- Closes the insulating sleeve of a terminal on the wire: from 6 mm diameter to 6 wide and 4.6 high.
- Datum: the middle of the punch's upper end, which bears against its holder.
- The holder's pocket is 20.04 mm wide with R4.5 upper corners. A second punch lies flat against the back; this one has 5 mm of depth. One M6 screw passes through both, 13 below the datum.
- At the bottom of the stroke the 6 mm wide anvil has its seat's lowest point 53 below the datum. The anvil stays 6 wide down to 58, then broadens.
- The anvil is loose by 0.3 mm each way at setting, and the punch must centre it.
- The punch dips into a 16 mm wide slot from 52.5 below the datum.
- Load: 15 kN, half the press force, every cycle.
- Yearly need: 150.

The arch is 6.2 mm wide, so it passes the anvil with 0.1 mm a side and leaves no room for the sleeve to squeeze out. Its crown lies 48.4 mm below the upper end: 53 less the 4.6 mm crimp height.

15 kN on 6.2 × 5 mm is 484 MPa at the arch, every cycle. That calls for O1 tool steel, milled soft, hardened, and ground on both faces to sit flat against its neighbour.

The tips end 56 mm down, 2 mm above the place where the anvil broadens. Their mouth opens to 9.2 mm, 1.6 mm beyond the anvil on each side, which gathers both a loose anvil and the sleeve. The outside tapers to 12.2 mm at the tips to enter the 16 mm slot, and reaches the full 20 mm width 12 mm higher. R5 upper corners clear the pocket's R4.5, and the screw hole is 6.6 mm.

The part in build123d (millimetres):

```python
"""Sleeve punch, upright, its back toward +y. The origin lies in the front face, 85 below the upper end: the brief's datum is at (0, 2.5, 85)."""

from build123d import *

RIGHT = (1, 0, 0)
BACK = (0, 1, 0)
FRONT = (0, -1, 0)
UP = (0, 0, 1)
ADD = Mode.ADD
CUT = Mode.SUBTRACT
CLEARANCE = {3: 3.4, 4: 4.5, 5: 5.5, 6: 6.6, 8: 9, 10: 11, 12: 13.5}
THROW = 17.5
PUNCH_SCREW_Z = 72
DIE_W = 20
DIE_T = 5
PUNCH_Z = (29, 85)
SLEEVE_CRIMP = (6, 4.6)
DIE_PLAY = 0.1
SLEEVE_D = 6
ANVIL_DIP = 0.5
FLOOR = ANVIL_DIP - SLEEVE_D / 2


def at(way, level, spots):
    """Places on the face at level that looks along way; spots are in the two other axes."""
    k = [abs(v) for v in way].index(1)
    return [Plane(origin=(*spot[:k], level, *spot[k:]), z_dir=way).location for spot in spots]


def outline(corners):
    """A closed sketch through corners (u, v) or (u, v, fillet radius)."""
    with BuildSketch(mode=Mode.PRIVATE) as sketch:
        with BuildLine():
            Polyline([corner[:2] for corner in corners], close=True)
        make_face()
        for u, v, *radius in corners:
            if radius:
                fillet(sketch.vertices().sort_by_distance((u, v, 0))[0], radius[0])
    return sketch.sketch


def symmetric(half):
    """The corners of a right half, and their mirror image."""
    return [*half, *((-u, *rest) for u, *rest in reversed(half) if u)]


def slot(a, b, width):
    with BuildSketch(mode=Mode.PRIVATE) as sketch:
        SlotCenterPoint(((a[0] + b[0]) / 2, (a[1] + b[1]) / 2), b, width)
    return sketch.sketch


def prism(axis, limits, section, mode=ADD):
    """Extrudes a sketch, or a list of corners, between two levels of axis; the sketch lies in the two other axes."""
    plane = {"x": Plane.YZ.offset(min(limits)), "y": Plane.XZ.offset(-min(limits)), "z": Plane.XY.offset(min(limits))}[axis]
    sketch = outline(section) if isinstance(section, list) else section
    extrude(plane * sketch, abs(limits[1] - limits[0]), dir={"x": RIGHT, "y": BACK, "z": UP}[axis], mode=mode)


def rounds(places, d, length, mode=ADD):
    """Cylinders that stand on the places, or hang under them if length is negative."""
    with Locations(*places):
        Cylinder(d / 2, abs(length), align=(Align.CENTER, Align.CENTER, Align.MIN if length > 0 else Align.MAX), mode=mode)


def drilled(places, d, depth):
    rounds(places, d, -depth, CUT)


def cleared(places, size, depth):
    drilled(places, CLEARANCE[size], depth)


def punch(width, height):
    """A blade whose arch closes the crimp to this width and height at the bottom of the stroke."""
    x, half, crown = DIE_W / 2, width / 2 + DIE_PLAY, 2 * THROW + FLOOR - ANVIL_DIP + height
    with BuildPart() as blade:
        prism("y", (0, DIE_T), symmetric([(half + 3, PUNCH_Z[0]), (x, PUNCH_Z[0] + 12), (x, PUNCH_Z[1], 5)]))
        prism("y", (0, DIE_T), slot((0, PUNCH_Z[0] - 5), (0, crown - half), 2 * half), CUT)
        prism("y", (0, DIE_T), symmetric([(half + 1.5, PUNCH_Z[0]), (half - 1.5, PUNCH_Z[0] + 5)]), CUT)
        cleared(at(FRONT, 0, [(0, PUNCH_SCREW_Z)]), 6, DIE_T)
    return blade.part


result = punch(*SLEEVE_CRIMP)
```
